A dial thermometer has to hang on the outside of a transformer's oil tank, where it can be read from the ground. Please design what it is screwed to.

The instrument weighs 3.3 kg and is 180 mm wide, 215 mm high and 95 mm deep. It hangs from a 5 mm thick ear with two 9 mm holes, 80 mm apart on a level line, and takes M8 × 16 screws. Its case begins 15 mm below that line, with its back in the same plane as the ear's. The back must not touch the tank.

The tank wall is 8 mm steel with hot oil behind it, and may not be drilled. The place is open to rain, and the thermometer may be changed several times in the tank's life. We need 100 a year.

Since the wall may not be drilled, the threads need metal of their own. A piece of S235 flat bar, 110 × 30 × 15 mm, is sawn off, tapped M8 in two places 80 mm apart, and welded to the wall.

The screws pass 5 mm of ear and reach 11 mm into the bar. With 15 mm of thickness they stop 4 mm short of the wall, so they clamp the ear instead of bottoming. The holes can be tapped right through, because the wall closes them behind.

The bar also holds the case 15 mm off the tank. Each thread has 15 mm of metal from its centre to the nearest edges.

The load is slight: 3.3 kg at about 48 mm from the bar is 1.5 N m. Prying over the lower edge, 15 mm under the screws, it pulls them with about 100 N between them.

The model, in FreeCAD:

```python
"""Thermometer pad."""

import FreeCAD as App
import Part
from FreeCAD import Vector

THERMO_PAD_T = 15
THERMO_PITCH = 80


def cut_holes(body, holes, t):
    """Cuts (diameter, points) rows from the body."""
    for d, points in holes:
        for x, y in points:
            body = body.cut(Part.makeCylinder(d / 2, t + 2, Vector(x, y, -1)))
    return body


def slab(w, h, t, holes=()):
    body = Part.makeBox(w, h, t, Vector(-w / 2, -h / 2, 0))
    return cut_holes(body, holes, t)


THERMO_HOLES = [(-THERMO_PITCH / 2, 0), (THERMO_PITCH / 2, 0)]


def make_thermometer_pad():
    return slab(THERMO_PITCH + 30, 30, THERMO_PAD_T, [(8, THERMO_HOLES)])


result = make_thermometer_pad()
Part.show(result)
```
